The flat base of a small four-wheel teaching car. Datum: middle of its underside, nose toward -y, sizes in mm.
- Six M3 pillars stand on it at (±51, ±92) and (±55, 0), screwed from below.
- Four motor mounts stand on it, each on two M3 screws 9 apart along y, centred at (±26.1, -67.6) and (±26.1, 59.6).
- Wheels: radius 33.5, inner faces at x = ±52.5, axles at y = -47 and 39, 16.5 above the datum.
- Each wheel pushes up with as much as 10 N at x = ±65.5, carried by its mount.
- A circuit board on M3 pillars at (±26.5, 14.5) and (±26.5, -22.5).
- A sensor board on M2 screws at (±12.5, -84.5). Its three sensors, each 10.2 × 5.8, look down at x = -17, 0 and 17, y = -97.5.
- Indoor use, assembled by pupils; 5,000 a year.

Everything here bolts to one plane, so a flat sheet does the job. Laser-cut acrylic needs no tool at 5,000 a year.

The wheels shape the outline. Between them the deck narrows to 94 mm, 5.5 mm clear of each tyre. Beyond them it widens to about 123 mm to reach the corner pillars, and a rounded lug on each side runs out between the wheels to the middle pillar. Nose and tail are R90 arcs.

Thickness comes from the motor mounts. A wheel's 10 N acts 39.4 mm outboard of its mount, so 394 N mm bends the sheet there. Over a strip 28 mm wide, less two screw holes, 4 mm gives 6.9 MPa and 3 mm would give 12. I take 4 mm, because acrylic under lasting stress cracks from its holes.

One window of 47 × 8 mm serves all three sensors, with at least 0.7 mm round them. Inner corners are R2.5, since a sharp one would start a crack. M3 holes are 3.3 mm and M2 holes 2.3 mm.

The part in build123d (millimetres):

```python
"""Lower deck."""

from build123d import *

DECK_T, DECK_LENGTH, WAIST, NOSE_R, WING_Y, DECK_CORNER, LUG_SPAN, LUG_W = 4, 230, 94, 90, 87, 2.5, 136, 11
CORNER_X, CORNER_Y, LUG_X = 51, 92, 55
PILLARS = [(side * x, y) for side in (1, -1) for x, y in ((CORNER_X, -CORNER_Y), (LUG_X, 0), (CORNER_X, CORNER_Y))]
M3_CLEAR = 3.3
M2_CLEAR = 2.3
FRONT_Y = -47
REAR_Y = 39
MOTOR_X = 38
GEARBOX_W = 18.8
BOLT_Y = -20.6
BLOCK_T = 5
BLOCK_TAP_PITCH = 9
BLOCK_X = MOTOR_X - GEARBOX_W / 2 - BLOCK_T / 2
BLOCKS = [(side * BLOCK_X, y) for y in (FRONT_Y + BOLT_Y, REAR_Y - BOLT_Y) for side in (1, -1)]
BLOCK_SCREWS = [(x, y + s * BLOCK_TAP_PITCH / 2) for x, y in BLOCKS for s in (-1, 1)]
DRIVER_Y = -4
DRIVER_HOLE_PITCH = (53, 37)
DRIVER_HOLES = [(a * DRIVER_HOLE_PITCH[0] / 2, b * DRIVER_HOLE_PITCH[1] / 2) for a in (1, -1) for b in (1, -1)]
LINE_Y = -90.5
LINE_HOLES = [(12.5, 6), (-12.5, 6)]
LINE_EYES = [(x, -7) for x in (-17, 0, 17)]
LINE_WINDOW = (47, 8)
CUT = Mode.SUBTRACT


def rounded(width, length, radius, z, y=0):
    with BuildSketch(Plane.XY.offset(z)) as sketch:
        with Locations((0, y)):
            RectangleRounded(width, length, radius)
    return sketch.sketch


def deck_outline():
    with BuildSketch() as sketch:
        with Locations((0, NOSE_R - DECK_LENGTH / 2)):
            Circle(NOSE_R)
        split(bisect_by=Plane.XZ.offset(WING_Y))
        mirror(about=Plane.XZ)
        Rectangle(WAIST, 2 * WING_Y)
        SlotOverall(LUG_SPAN, LUG_W)
        fillet([v for v in sketch.vertices() if abs(abs(v.Y) - WING_Y) < 0.01 or abs(abs(v.X) - WAIST / 2) < 0.01], DECK_CORNER)
        with Locations(*PILLARS):
            Circle(M3_CLEAR / 2, mode=CUT)
    return sketch.sketch


LINE_SCREWS = [(x, LINE_Y + y) for x, y in LINE_HOLES]
DRIVER_PILLARS = [(x, DRIVER_Y + y) for x, y in DRIVER_HOLES]

with BuildPart() as deck:
    extrude(deck_outline(), DECK_T)
    extrude(rounded(*LINE_WINDOW, DECK_CORNER, 0, LINE_Y + LINE_EYES[0][1]), DECK_T, mode=CUT)
    with Locations(*BLOCK_SCREWS, *DRIVER_PILLARS):
        Hole(M3_CLEAR / 2)
    with Locations(*LINE_SCREWS):
        Hole(M2_CLEAR / 2)

result = deck.part
```
